We need the piece that joins a levelling caster to each corner leg of a press stand, 600 a year.

Take the leg's centre as datum. The leg, a 60 mm square tube with a 4 mm wall, ends level with the underside of the stand's floor sheet. That sheet surrounds the leg and closes off everything above your part.

The caster has a 98 mm square plate, 7 mm thick, with four 9 mm holes on a 75 mm square. Its M8 x 25 bolts go in from below.

At the front legs, stay short of the wall of the operator's leg room, 60.3 mm from the datum.

The press weighs about 680 kg and may carry 100 kg on its table. On an uneven floor two diagonal wheels can take it all, so allow 3.8 kN per corner. The wheel trails 54 mm from the datum, in any direction.

The caster's bolts lie on a 75 mm square, outside the 60 mm leg, so the leg needs a wider foot. I use a 120 mm square of S235 plate, 25.4 mm thick, plasma-cut and welded to leg and floor.

At 120 mm the edge is 60 mm from the leg's centre, just short of the wall at 60.3 mm. It also leaves 11 mm all round the caster's plate.

Nuts could not be reached under the closed floor, so the four holes are tapped M8. A bolt reaches 25 - 7 = 18 mm into the thread, more than two diameters. The thickness keeps its end 7.4 mm below the floor sheet.

With the wheel trailing straight outward, 3,800 N acts 54 - 30 = 24 mm beyond the leg's face. That gives 91,200 N mm on 120 x 25.4² / 6 = 12,900 mm³, or about 7 MPa. The corners have a 3 mm radius.

CAD program (build123d, mm):

```python
"""Foot plate."""

from build123d import *

SIDES = (-1, 1)
UP = Rot(0, 0, 0)
foot_w = 120
foot_t = 25.4
caster_holes = 75


def disc(d, z0, z1, places=(UP,), mode=Mode.ADD):
    with Locations(*[p * Pos(0, 0, (z0 + z1) / 2) for p in places]):
        Cylinder(d / 2, z1 - z0, mode=mode)


def slab(w, h, z0, z1, r=0, places=(UP,), mode=Mode.ADD):
    with BuildSketch(*[Plane(p).offset(z0) for p in places]) as shape:
        RectangleRounded(w, h, r) if r else Rectangle(w, h)
    extrude(shape.sketch, z1 - z0, mode=mode)


def drill(places, d, depth):
    """Holes from each place, against its z."""
    disc(d, -depth, 0, places, Mode.SUBTRACT)


def spots(place, points):
    return [place * Pos(*p) for p in points]


def square(side):
    return [(sx * side / 2, sy * side / 2) for sx in SIDES for sy in SIDES]


with BuildPart() as part:
    slab(foot_w, foot_w, 0, foot_t, 3)
    drill(spots(Pos(0, 0, foot_t), square(caster_holes)), 8, foot_t)

result = part.part
```
